Two opposed pins carry each wheel set of a 100 t cart and let its yoke rock 4 degrees either way on a cylinder. Measured inward from the yoke's outer face, each pin passes a cheek 38 mm thick with an 80 mm bore, chamfered 1 mm at its outer mouth, then runs in a bronze bush of 80 mm bore from 40 to 85 mm deep, in a blind seat whose floor is at 88 mm. It must go in from outside once the yoke is in place, stay put in the cheek, and take up to 128 kN across its axis. A 4 mm grease line reaches its outer end, grit and water are about, and the yearly need is 144.

The load acts in the middle of the bush, about 25 mm from the cheek. So 128 kN bends the 80 mm pin with 3.2 kN m, or 63 MPa, which is low for 42CrMo4. Bearing pressure asks for the diameter instead. Chamfers and the grease groove leave some 36 mm of bush, and the pressure is 45 MPa on a joint that only rocks slowly.

The journal is turned, induction hardened and ground, so that wear goes to the bush. It is 85 mm long and stops 3 mm short of the seat's floor, with a 3 mm chamfer to find its way in.

A flange of 150 by 18 mm holds it to the yoke with four M12 screws. They hold it in and straight, and the cheek's bore takes the load. The grease line screws into a recess in the flange. From there a drilled way leads to a cross hole and a groove round the journal near the middle of the bush.

CAD program (CadQuery, mm):

```python
"""Trunnion pin. The yoke's outer face is Z = 0 and Z points outward, so depths in the yoke are negative; YOKE_X and PIN_IN count from the cylinder's axis."""

import cadquery as cq

THICK = 38.1
CLEAR = {3: 3.4, 4: 4.5, 5: 5.5, 6: 6.6, 8: 9, 10: 11, 12: 13.5, 16: 17.5, 20: 22}
PIN_D = 80
PIN_IN = 103
PIN_FLANGE_D = 150
PIN_FLANGE_H = 18
PIN_PCD = 120
NIPPLE_D, NIPPLE_THREAD, NIPPLE_WELL_D, NIPPLE_WELL_H = 10, 10, 24, 16  # M10 x 1 thread for the grease line's union, and the recess round it
GREASE_DEPTH, GREASE_Z, GREASE_D, GREASE_GROOVE_W, GREASE_GROOVE_D = 68, -64, 5, 5, 77
YOKE_X = 150


def lathe(points):
    """Half a section, as (diameter, z), revolved about Z."""
    return cq.Workplane("XZ").polyline([(d / 2, z) for d, z in points]).close().revolve(360, (0, 0, 0), (0, 1, 0))


def drilled_hole(d, deep):
    """A blind hole with its drill point, mouth at the origin, running down."""
    return lathe([(0, 0), (d, 0), (d, -deep), (0, -deep - 0.3 * d)])


PIN_FIT = PIN_D - 0.05
PIN_L, PIN_ROOT = YOKE_X + THICK - PIN_IN, 0.6

p = lathe([(0, -PIN_L), (PIN_FIT - 3, -PIN_L), (PIN_FIT, 3 - PIN_L), (PIN_FIT, -PIN_ROOT), (PIN_FIT + 2 * PIN_ROOT, 0), (PIN_FLANGE_D, 0),
           (PIN_FLANGE_D, PIN_FLANGE_H - 1), (PIN_FLANGE_D - 2, PIN_FLANGE_H), (0, PIN_FLANGE_H)])
p = p.cut(cq.Workplane("XY").polarArray(PIN_PCD / 2, 45, 360, 4).circle(CLEAR[12] / 2).extrude(PIN_FLANGE_H))

# grease way to a groove round the middle of the bush
well = cq.Workplane("XY", origin=(0, 0, PIN_FLANGE_H - NIPPLE_WELL_H))
p = (
    p.cut(well.circle(NIPPLE_WELL_D / 2).extrude(NIPPLE_WELL_H))
    .cut(drilled_hole(NIPPLE_D - 1, GREASE_DEPTH).translate((0, 0, PIN_FLANGE_H - NIPPLE_WELL_H)))
    .cut(well.circle(NIPPLE_D / 2).extrude(-NIPPLE_THREAD))
)
p = p.cut(cq.Workplane("XZ").center(0, GREASE_Z).circle(GREASE_D / 2).extrude(PIN_D, both=True))
p = p.cut(
    cq.Workplane("XY", origin=(0, 0, GREASE_Z - GREASE_GROOVE_W / 2))
    .circle(PIN_D / 2)
    .circle(GREASE_GROOVE_D / 2)
    .extrude(GREASE_GROOVE_W)
)

result = p
```
